This part is the back, sides and side frame of an indoor wall-mounted electrical box. 30,000 are needed a year. Datum: front face, centre; x right, y back, z up.

- Separate top and bottom panels, 310 x 120, 0.8 thick, lie over its edges; their outer faces are at z = ±197.5. Their front borders are 19.5 wide with 45° mitres, and their ledges end at y = 33.8.
- The door's corner swings at 9.8 radius about x = 125, y = 6.2.
- A cover 236 wide, centred on x = -4, lies at y = 33 and must overlap the side frame. Leave 228 open.
- Two rail supports with 4.3 holes at x = -80 and 72, z = ±50, are fixed inside the back.
- One person hangs the box on M6 or M8 anchors; each upper anchor carries 43 N.
- Dry indoor air.

One sheet of 0.8 mm steel DC01 forms back, sides, borders, reveals and ledges, so only the ends need welding. It has eight bends, all with 0.8 inside radius. At 30,000 a year a progressive die pierces it and folds both front returns; a brake then folds the side walls.

The sheet is 393.4 high, which lets the end panels lie over its edges. The reveals stand at x = ±135.5, leaving 0.7 for the door's corner. The ledges' front faces are at y = 33.8, so they lap behind those of the end panels. They end at x = -118 and 110, which gives the 228 opening and 4 of overlap under each edge of the cover.

Half-sheared pegs, 4 in diameter and 0.45 high, locate the supports without a fixture. The upper wall holes are keyholes, 17 opening into 9, so the box hangs while the two lower screws go in.

The part in OpenSCAD (millimetres):

```openscad
// Shell.

$fn = 96;

WIDTH = 310;
DEPTH = 120;
HEIGHT = 395;
T = 0.8;  // sheet and inside bend radius
BEND = 2 * T;  // outside bend radius
BORDER = 19.5;
JAMB_X = WIDTH / 2 - BORDER;
WALL_X = WIDTH / 2 - T;  // inner faces
BACK_Y = DEPTH - T;
END_X = WIDTH / 2 - BEND;  // where the mitres meet the rounded corners
WALL_HOLE = 9;
WALL_PITCH = [180, 230];
KEYHOLE_D = 17;
KEYHOLE_DROP = 14;
RAIL_L = 225;
SLOT_PITCH = 25;
FIELD_X = -4;  // the cover and the pair of rail supports are centred here
FIX_X = (RAIL_L - SLOT_PITCH) / 2;  // from that centre to the screw at each end of a rail
PEG_D = 4;
PEG_H = 0.45;
PEG_AT = 24;
PEG_PITCH = 100;
COVER_Y = 33;
OPENING_W = 228;
M = T / 2;
LEDGE_Y = COVER_Y + T + M;  // the side ledges lap behind those of head and sill
SHELL_PATH = [[-JAMB_X - M, LEDGE_Y], [-JAMB_X - M, M], [-WALL_X - M, M],
              [-WALL_X - M, BACK_Y + M], [WALL_X + M, BACK_Y + M],
              [WALL_X + M, M], [JAMB_X + M, M], [JAMB_X + M, LEDGE_Y]];
MITRE = [[JAMB_X + BEND, BEND - BORDER], [END_X, END_X - WIDTH / 2]];  // from the top edge
eps = 0.01;

// Area inside the middle line of the sheet, with its bends rounded.
module middle(r = T + M) {
    offset(r = -r) offset(delta = r)
        offset(r = r) offset(delta = -r)
            polygon(SHELL_PATH);
}

// Section of the folded sheet, open between the side ledges.
module section() {
    difference() {
        offset(delta = M) middle();
        offset(delta = -M) middle();
        translate([FIELD_X - OPENING_W / 2, LEDGE_Y - T])
            square([OPENING_W, 2 * T]);
    }
}

module keyhole() {
    hull()
        for (y = [0, -KEYHOLE_DROP])
            translate([0, y]) circle(d = WALL_HOLE);
    translate([0, -KEYHOLE_DROP]) circle(d = KEYHOLE_D);
}

module mitres() {
    for (mx = [0, 1], mz = [0, 1])
        mirror([mx, 0]) mirror([0, mz])
            translate([0, HEIGHT / 2])
                polygon(concat([[0, -BORDER], [JAMB_X + BEND, -BORDER]],
                               MITRE, [[END_X, 0], [0, 0]]));
}

module wall_holes() {
    for (side = [-1, 1]) {
        translate([side * WALL_PITCH[0] / 2, WALL_PITCH[1] / 2]) keyhole();
        translate([side * WALL_PITCH[0] / 2, -WALL_PITCH[1] / 2]) circle(d = WALL_HOLE);
    }
}

module pegs() {
    for (sx = [-1, 1], sz = [-1, 1])
        translate([FIELD_X + sx * (FIX_X - PEG_AT), sz * PEG_PITCH / 2])
            circle(d = PEG_D);
}

// Extrudes an upright XZ profile from y0 to y1.
module upright(y0, y1) {
    translate([0, y1, 0]) rotate([90, 0, 0])
        linear_extrude(y1 - y0) children();
}

difference() {
    union() {
        linear_extrude(HEIGHT - 2 * T, center = true) section();
        // half-sheared pegs
        upright(BACK_Y - PEG_H, BACK_Y + eps) pegs();
    }
    // mitres; the jambs end under the head and over the sill
    upright(-eps, DEPTH / 2) mitres();
    // it hangs by the upper wall holes while the lower ones are screwed
    upright(BACK_Y - eps, DEPTH + eps) wall_holes();
    upright(DEPTH - PEG_H, DEPTH + eps) pegs();
}
```
